This deck on top of a gantry carriage tows a cable chain and carries small units. Datum: x forward from the carriage plate's front face, y from its middle, z at the deck's underside.
- Supports, level: M6 at x −91.5, y 0 and ±135; M8 at x −15, y ±100.
- Chain end on top: M5 at x −552 and −522, y 80; about 50 N down, and as much along y.
- A gearbox rises through at (−147, −70); its top flange is 80 mm square, and the deck is lowered over it.
- On top: IO box, M5 at (−65, −183) and (−15, −183); oil cup, M8, at (−215, −150); cable clamp, M5, at (−14, 166).
- Cables pass a 24 mm grommet at (−62, 35).
- An M12×1 sensor looks toward +y from y = 215, at x −45, z −17.

Forty a year.

The chain pulls 445 mm behind the nearest support, so the deck is a cantilever. As a flat 4 mm sheet it would sag about 4 mm under 50 N. With both sides bent down to a total height of 34 mm the flanges give only about 0.1 mm; most of the sag, up to about 1 mm, is then in the flat strip between them. The bends run front to back, and the +y flange also takes the sensor's thread.

The deck is 430 mm wide and 502 long. Only the chain's end lies further back, so a tongue 180 mm wide and 70 long reaches out to it, and the rest of the sheet ends earlier.

An 86 mm square opening lets the deck down over the gearbox flange with 3 mm all round. A window of 190 × 220 mm between supports and chain saves 1.3 kg of moving mass.

The S235 sheet is laser-cut with all its openings and bent twice. The sensor's thread is then tapped in a jig and the deck painted.

CAD program (FreeCAD, mm):

```python
"""Long tow plate."""

import math
import FreeCAD as App
import Part
from FreeCAD import Vector

CLEAR = {4: 4.5, 5: 5.5, 6: 6.6, 8: 9, 10: 11, 12: 13.5, 16: 17.5, 24: 26}  # clearance holes, ISO 273


def row(count, pitch, middle=0):
    return [middle + (k - (count - 1) / 2) * pitch for k in range(count)]


RAIL = {25: dict(w=23, h=22, waist=16.6, pitch=60, screw=6, hole=7, head=11, sink=9, top=40, gap=5.5, block_w=48, block_l=84, steel_l=58, holes=35, deep=8),
        30: dict(w=28, h=26, waist=20.5, pitch=80, screw=8, hole=9, head=14, sink=12, top=45, gap=6, block_w=60, block_l=97.4, steel_l=70, holes=40, deep=10)}
MODULE = 2.5
HELIX = 19.528
PINION_TEETH = 24
TOOTH_PITCH = math.pi * MODULE / math.cos(math.radians(HELIX))
PINION_R = PINION_TEETH * TOOTH_PITCH / (2 * math.pi)
RACK_GAP = 14  # between a rack and the plate that carries its pinions
SEAT_T = 12
BRIDGE_TUBE = 220
BRIDGE_PITCH_Z = 132.5
BRIDGE_FACE = BRIDGE_TUBE / 2 + SEAT_T
SHEET_T = 4
BRIDGE_TROUGH_X = -310
LANES = row(2, 70, BRIDGE_TROUGH_X)
PLATE_T = 30
PLATE_HALF = 195
CARRIAGE_X = BRIDGE_FACE + RAIL[25]["top"] + PLATE_T
SIDE_T = 20
EDGE_X = -PLATE_T / 2
RAM_SWITCH = (35, 167)
DRIVE_T = 15
DRIVE_X = BRIDGE_FACE - CARRIAGE_X - RACK_GAP  # the drive plate's front face
CARRIAGE_PINION = (-70, BRIDGE_PITCH_Z + PINION_R)
BEVEL_AXIS = 48
BEVEL_NECK_D = 80
TOW_X = (-500, 2)
TOW_FLANGE = 34
TOW_WINDOW = (190, 220, -335, 10)
TOW_CABLE_HOLE = (-62, RAM_SWITCH[0], 24)
TOW_SCREWS = [(DRIVE_X - DRIVE_T / 2, y) for y in row(3, 135)]
SPACERS = [(EDGE_X, y) for y in row(2, 200)]
TOW_NECK, TOW_CUPS = BEVEL_NECK_D + 6, ((-215, -150), (-215, 165))
IO_BOX_AT = (-40, -183)
IO_SCREWS = [(x, 0) for x in row(2, 50)]
GAP_SWITCH = (-45, -17)
CABLE_CLAMP_AT = (-14, 166)
CHAIN_END = dict(inset=20, screws=row(2, 30))  # an end bracket is twice the inset long
BRIDGE_CHAINS = (dict(CHAIN_END, w=57, h=40, pitch=70, r=130, reverse=260, towed=60, bend=1320, level=120, lift=0),  # y on the carriage; it climbs from its bracket by a reverse bend
                 dict(CHAIN_END, w=57, h=25, pitch=40, towed=140, bend=960, lift=25))  # it runs level from two spacers


def drill(places, way, d, depth):
    """Cylinders that go in from these places along way."""
    return [Part.makeCylinder(d / 2, depth, place, way) for place in places]


def block(x, y, z):
    """A box from and to these coordinates."""
    return Part.makeBox(x[1] - x[0], y[1] - y[0], z[1] - z[0], Vector(x[0], y[0], z[0]))


def moved(points, by):
    return [(a + by[0], b + by[1]) for a, b in points]


def arched(x, half, z, r):
    """A block from -half to half in y, with its two top edges along x rounded."""
    solid = block(x, (-half, half), z)
    edges = [e for e in solid.Edges
             if abs(e.CenterOfMass.z - z[1]) < 1e-6 and abs(abs(e.CenterOfMass.y) - half) < 1e-6]
    return solid.makeFillet(r, edges)


def window(length, width, at, r):
    """A cutter with round corners, through the sheet at this centre."""
    x, y = at
    solid = block((x - length / 2, x + length / 2), (y - width / 2, y + width / 2), (-TOW_FLANGE, TOW_FLANGE))
    # only the upright edges have their middle at z = 0
    return solid.makeFillet(r, [e for e in solid.Edges if abs(e.CenterOfMass.z) < 1e-6])


CARRIAGE_HALF = PLATE_HALF + SIDE_T
CARRIAGE_MOTOR_AT = (DRIVE_X - DRIVE_T - BEVEL_AXIS, CARRIAGE_PINION[0])


def tow_chain_screws(k):
    return [(LANES[k] - CARRIAGE_X + x, BRIDGE_CHAINS[k]["towed"] + CHAIN_END["inset"]) for x in CHAIN_END["screws"]]


k = 0

rear, front = TOW_X
towed = BRIDGE_CHAINS[k]["towed"]

# bent sheet, with an inner bend radius of SHEET_T
bottom = SHEET_T - TOW_FLANGE
plate = arched(TOW_X, CARRIAGE_HALF, (bottom, SHEET_T), 2 * SHEET_T)
plate = plate.cut(arched(TOW_X, CARRIAGE_HALF - SHEET_T, (bottom, 0), SHEET_T))
plate = plate.fuse(block((LANES[k] - CARRIAGE_X - 33, rear), (-towed, 2 * towed), (0, SHEET_T))).removeSplitter()

cutters = [
    window(*TOW_WINDOW[:2], TOW_WINDOW[2:], 12),
    window(TOW_NECK, TOW_NECK, CARRIAGE_MOTOR_AT, 5),
    Part.makeCylinder(TOW_CABLE_HOLE[2] / 2, 2 * TOW_FLANGE, Vector(*TOW_CABLE_HOLE[:2], -TOW_FLANGE)),
]
for points, size in ((TOW_SCREWS, 6), (SPACERS + [TOW_CUPS[k]], 8), (moved(IO_SCREWS, IO_BOX_AT) + tow_chain_screws(k) + [CABLE_CLAMP_AT], 5)):
    cutters += drill([Vector(x, y, SHEET_T) for x, y in points], Vector(0, 0, -1), CLEAR[size], SHEET_T)
cutters += drill([Vector(GAP_SWITCH[0], CARRIAGE_HALF, GAP_SWITCH[1])], Vector(0, -1, 0), 12, SHEET_T)

result = plate.cut(cutters).removeSplitter()
Part.show(result)
```
